A junction box on the moving saddle of a boring mill joins the saddle's 24 V switch cables and its scale cables to the machine. Design its floor. We build 20 machines a year.

The box's walls are a folded 3 mm steel wrap that stands on the floor. Its plan is 380 wide and 169.5 deep, with outer corner radii of 6. A lid's rim passes 2 outside the walls and reaches 12.5 back from the front edge.

Three cables, 7.6, 4.5 and 4.5 thick, leave downward in a hanging loop that follows the saddle. They share one M32 gland with 8 of thread and a nut 3 thick, 36 across flats. The terminal strip is on the rear wall, 136 to 184 from the left side. The other cables enter at the right.

Chips and oil mist surround the box, and moisture can condense inside it.

The floor carries one gland, closes the walls from below and must let condensed water out.

It is a plate of 3 mm S235, cut by laser and painted. That matches the walls it is welded to. With the 3 mm nut it uses 6 of the gland's 8 mm of thread. Its outline, 380 x 169.5 mm with 6 mm corners, is flush with the walls, because the lid's rim passes only 2 mm outside them.

The 32.5 mm hole for the gland lies 50 mm from the left side and 82 mm behind the front edge. The cables then rise beside the terminal strip and hang straight down outside. The nut's corners stay about 26 mm from the side wall, which leaves room for a spanner.

A 4 mm weep hole in the middle of the width, 34.5 mm behind the front edge, lets water drain. It lies behind the lid's rim, which would otherwise cover it.

The model, in OpenSCAD:

```openscad
// Junction box floor, drawn in its place on the machine: x runs to the right, y to the rear and z up.
// Its left side lies at x = -1135, its front edge at y = -734.5 and its underside at z = 420.
// JBOX_Y begins at the lid's outer face, 5.5 before the front edge.

$fn = 96;

JBOX_X = [-1135, -755];
JBOX_Y = [-740, -565];
JBOX_Z = [420, 558];
JBOX_T = 3;
JBOX_COVER_T = 2;
JBOX_GASKET_GAP = 3.5;
JBOX_DEPTH = [JBOX_Y[0] + JBOX_COVER_T + JBOX_GASKET_GAP, JBOX_Y[1]];

FLOOR_GLAND = 32;
FLOOR_GLAND_AT = [-1085, (JBOX_Y[0] + JBOX_Y[1]) / 2];
WEEP_HOLE = 4;
WEEP_HOLE_AT = [(JBOX_X[0] + JBOX_X[1]) / 2, JBOX_Y[0] + 40];

eps = 1;

function length(span) = span[1] - span[0];

module block(x, y, z, radius) {
    translate([x[0], y[0], z[0]])
        linear_extrude(length(z))
            offset(r = radius) offset(delta = -radius)
                square([length(x), length(y)]);
}

module round_z(d, axis, span) {
    translate([axis[0], axis[1], span[0]])
        cylinder(d = d, h = length(span));
}

module floor_plate() {
    through = [JBOX_Z[0] - eps, JBOX_Z[0] + JBOX_T + eps];
    difference() {
        block(JBOX_X, JBOX_DEPTH, [JBOX_Z[0], JBOX_Z[0] + JBOX_T], 2 * JBOX_T);
        round_z(FLOOR_GLAND + 0.5, FLOOR_GLAND_AT, through);
        round_z(WEEP_HOLE, WEEP_HOLE_AT, through);  // with a weep hole
    }
}

floor_plate();
```
